- Takes 7 W from a sealed radio inside a drone's hull to the air below. The radio's base may run up to 40 K above still air.
- Datum: inner face of the hull's floor, z up, centre of the floor window.
- Floor: plastic, 1.5 thick, with a window 83 (x) by 43 (y). The joint must keep rain out.
- Radio: 68 by 48, flat base, M2.5 threads at (±28, ±16), screwed from below with self-sealing screws, an O-ring under each head, heads 4.7 across.
- Forward flight blows air along y.
- A battery cage passes beneath, so nothing may reach below z = -17.
- 400 a year.

Seven watts within 40 K needs about 290 cm² at 6 W/m²K, which is about what close fins that hang down give in still air, radiation included. A flat plate in that window has 35, so it must have fins. I take a finned 6061 extrusion and saw it to 54 mm, because the profile brings the fins without machining each one.

Twelve fins, 1.2 thick and 15 high, give some 190 cm² with the base, and 61 K, which is 21 K too much. They run along y with the airflow and end at z = -16.5. At 7 mm pitch the clear gap is 5.8, and the radio's screws fall in the middle of a gap, so their 4.7 heads fit.

The fins and the step above them are milled back 6 mm at both ends. That leaves a flange of 90 by 54, 1.5 thick, to bond on the floor all round, and an 82 by 42 step that fills the window. Under most of the radio the metal is 3 mm thick.

So these fins can't carry 7 W in still air. The full 290 cm² would take twenty of them, 3 mm apart, where still air hardly moves and the screws' heads don't fit. I therefore ask the radio's designer to hold it to 4 W at most until take-off and again from landing, which gives 35 K. A radio left at 7 W on the ground still reaches 61 K. In flight, air at 1 m/s along the fins already gives some 19 W/m²K, and 7 W then keeps the base below 25 K.

The part in build123d (millimetres):

```python
"""Heat spreader. Its flange lies on the floor at z = 0; its fins pass through the floor into the air."""

from build123d import *

CLEAR = {2: 2.4, 2.5: 2.9, 3: 3.4}  # clearance holes, ISO 273 medium
SKIN = 1.5
RADIO_SCREWS = [(sx * 28, sy * 16) for sx in (1, -1) for sy in (1, -1)]
SPREADER_L, SPREADER_W, SPREADER_T, SINK_L, SINK_W, FINS, FIN_T, FIN_PITCH, FIN_H = 90, 54, 1.5, 82, 42, 12, 1.2, 7, 15

with BuildPart() as spreader:
    with BuildSketch():
        Rectangle(SPREADER_L, SPREADER_W)
    extrude(amount=SPREADER_T)
    with BuildSketch():
        Rectangle(SINK_L, SINK_W)
    extrude(amount=-SKIN)
    with BuildSketch(Plane.XY.offset(-SKIN)):
        with GridLocations(FIN_PITCH, 0, FINS, 1):
            Rectangle(FIN_T, SINK_W)
    extrude(amount=-FIN_H)
    with Locations(*RADIO_SCREWS):
        Hole(CLEAR[2.5] / 2)

result = spreader.part
```
